Design the floor that closes the tail of a 6.1 t wheeled drill rig and carries two sheet-metal towers, one with a fuel tank and one with a dust collector. Measure forward from the inner rear face of the bumper and sideways from the centreline. The bumper wraps the floor at 925 mm to each side, with 60 mm inner corner radii. Two 20 mm frame plates, 840 mm apart inside, support the floor from below from 65 mm forward. The wheel arches meet it at 475 mm. A 140 mm dust chute passes down through it at 295 mm forward and 605 mm to the right, and must not touch. If the rig drops onto a tail corner, that corner takes 15 kN upward. It works outdoors in mud and stone; 60 are needed a year.

The corner load decides the thickness. It acts 485 mm outside the frame plate, giving 7.3 kN·m. The floor rests on 410 mm of that plate, so at 25 mm thick the stress is about 170 MPa. At 15 mm it would be about 470 MPa, above the yield of S355.

One flat laser-cut plate does the job, with no folds or added ribs. It is 1,850 mm wide and 475 mm deep, and its rear corners have the bumper's 60 mm radius, so the edge can be welded all along the bumper. The chute hole is 170 mm, which leaves 15 mm all round the tube.

Between the frame plates the corner's moment runs on toward the far plate, so the floor can't be cut right through there. A notch 720 mm wide and 230 mm deep in the front edge takes out 32 kg and leaves 60 mm of plate beside each frame plate. The 245 mm of floor behind the notch would see about 285 MPa if it took the whole 7.3 kN·m, still below the 345 MPa yield of S355 at this thickness.

The part in CadQuery (millimetres):

```python
"""Tail floor. x points forward, with the bumper's inner rear face at x = -1665; the right side is -y, and z = 0 is the underside."""

import cadquery as cq

DECK_PLATE = 10
TAIL_PLATE = 25
TAIL_FLOOR = 700
DECK = 1075
CHANNEL_HALF = 400
FENDER = [(-1190, TAIL_FLOOR), (-850, DECK - DECK_PLATE)]
BUMPER_X, BUMPER_HALF, BUMPER_PLATE, BUMPER_CORNER = -1680, 940, 15, 60
TOWER_CENTRE, CHUTE_D = (-1370, 605), 140


def rectangle(xs, half_width, radius, height):
    """A plate on z = 0 between two x values, symmetric about y = 0, with its rear corners rounded."""
    return (
        cq.Workplane("XY", origin=(xs[0], 0, 0))
        .box(xs[1] - xs[0], 2 * half_width, height, centered=(False, True, False))
        .edges("|Z and <X")
        .fillet(radius)
    )


rear, half, front = BUMPER_X + BUMPER_PLATE, BUMPER_HALF - BUMPER_PLATE, FENDER[0][0]

result = (
    rectangle((rear, front), half, BUMPER_CORNER, TAIL_PLATE)
    .cut(rectangle((-1420, front + 100), CHANNEL_HALF - 40, 30, TAIL_PLATE))
    .faces(">Z")
    .workplane(origin=(0, 0, 0))
    .pushPoints([(TOWER_CENTRE[0], -TOWER_CENTRE[1])])
    .hole(CHUTE_D + 2 * 15)
)
```
